Four of these wheels share the load in the last stage of a servo gearbox, which makes 8,000 a year. Each one meshes at 24.13 mm centre distance with a 24-tooth left-handed sun and, on its far side, with a 72-tooth ring, both of module 1, 6° helix and 22 mm face width, and it runs in oil on two needle rows of 10 x 14 x 10 around a 10 mm pin, between two hardened washers 16 mm across and 1 mm thick, in a carrier window 22.2 mm long. At peak each mesh pushes with 1,180 N, in either direction, at up to 1,125 rpm against the carrier, and the whole gearbox may have only 3 arcmin of backlash.

The ring and sun leave room for (72 - 24) / 2 = 24 teeth. A width of 21 mm puts 56 N on each millimetre of tooth. It also gives a 20 mm bore between the washer seats, exactly two needle rows.

The needles run directly in the ground 14 mm bore. A separate race would thin the rim, which is 3.8 mm under the tooth roots. Each face has a seat 16.3 mm across and 0.5 mm deep. It holds a washer in place during assembly and leaves the other half of its thickness standing proud, so the window keeps 0.2 mm of end play.

Teeth loaded on both flanks need a hard skin, but a quench would distort the wheel by more than its play. I therefore hob tempered 31CrMoV9, with the teeth slightly thin for growth, and nitride it 0.25 mm deep. The bore is then ground true to the teeth.

The model, in FreeCAD:

```python
"""Output planet."""

import math
import FreeCAD as App
import Part
from FreeCAD import Vector

EDGE = 0.3
LEAD = 0.5
HELIX, PRESSURE_ANGLE = 6, 20  # suns left-handed, planets and rings right-handed
ADDENDUM = 1
DEDENDUM = 1.25
THINNING = 0.004
OUT_MODULE = 1
OUT_PLANET = 24
OUT_WIDTH = 21
WASHER_SUNK = 0.5
WASHER_PLAY = 0.3


def pitch_d(module, teeth):
    return module * teeth / math.cos(math.radians(HELIX))


def helix_lead(module, teeth):
    return math.pi * pitch_d(module, teeth) / math.tan(math.radians(HELIX))


def tip_d(module, teeth):
    return pitch_d(module, teeth) + 2 * ADDENDUM * module


OUT_NEEDLES = (10, 14, 10)
WASHER_RIM = 3


def section(module, teeth, width, needles):
    """The half section of a turned piece."""
    face, floor = width / 2, width / 2 - WASHER_SUNK
    tip, bore = tip_d(module, teeth) / 2, needles[1] / 2
    seat = (needles[0] + 2 * WASHER_RIM + WASHER_PLAY) / 2
    points = [(tip - LEAD, face), (tip, face - LEAD),
              (tip, -face + LEAD), (tip - LEAD, -face),
              (seat, -face), (seat, -floor),
              (bore + EDGE, -floor), (bore, -floor + EDGE),
              (bore, floor - EDGE), (bore + EDGE, floor),
              (seat, floor), (seat, face)]
    return Part.Face(Part.makePolygon([Vector(r, 0, z) for r, z in points + points[:1]]))


def polar(radius, angle, z):
    return Vector(radius * math.cos(math.radians(angle)), radius * math.sin(math.radians(angle)), z)


def spline(points):
    curve = Part.BSplineCurve()
    curve.interpolate(points)
    return curve.toShape()


def tooth_half_angle(module, teeth, radius, thinning):
    """Half of the angle that an involute tooth spans at a radius."""
    pitch_r = pitch_d(module, teeth) / 2
    angle = math.atan(math.tan(math.radians(PRESSURE_ANGLE)) / math.cos(math.radians(HELIX)))
    there = math.acos(min(pitch_r * math.cos(angle) / radius, 1))
    return math.degrees(math.pi / teeth / 2 - thinning / pitch_r / 2 + math.tan(angle) - angle - math.tan(there) + there)


def cut_teeth(wheel, module, teeth, hand, width, thinning=THINNING):
    """One helical gap, patterned round. At its middle a wheel has a tooth on +x."""
    pitch_r = pitch_d(module, teeth) / 2
    floor, mouth = pitch_r - DEDENDUM * module, pitch_r + (ADDENDUM + 0.2) * module
    steps = 6
    radii = [floor + (mouth - floor) * k / steps for k in range(steps + 1)]
    flank = [(r, 180 / teeth - tooth_half_angle(module, teeth, r, thinning)) for r in radii]
    wires = []
    for part in (-0.5, -0.17, 0.17, 0.5):
        rise = (width + 0.5) * part
        centre = 180 / teeth + hand * 360 * rise / helix_lead(module, teeth)
        left, right = ([polar(r, centre + side * half, rise) for r, half in flank] for side in (1, -1))
        wires.append(Part.Wire([
            spline(left),
            Part.LineSegment(left[-1], right[-1]).toShape(),
            spline(right[::-1]),
            Part.LineSegment(right[0], left[0]).toShape(),
        ]))
    gap = Part.makeLoft(wires, True, False)
    gaps = [gap.rotated(Vector(0, 0, 0), Vector(0, 0, 1), 360 * k / teeth) for k in range(teeth)]
    return wheel.cut(gaps).removeSplitter()


planet = section(OUT_MODULE, OUT_PLANET, OUT_WIDTH, OUT_NEEDLES).revolve(Vector(0, 0, 0), Vector(0, 0, 1), 360)
planet = cut_teeth(planet, OUT_MODULE, OUT_PLANET, 1, OUT_WIDTH)

result = planet
Part.show(result)
```
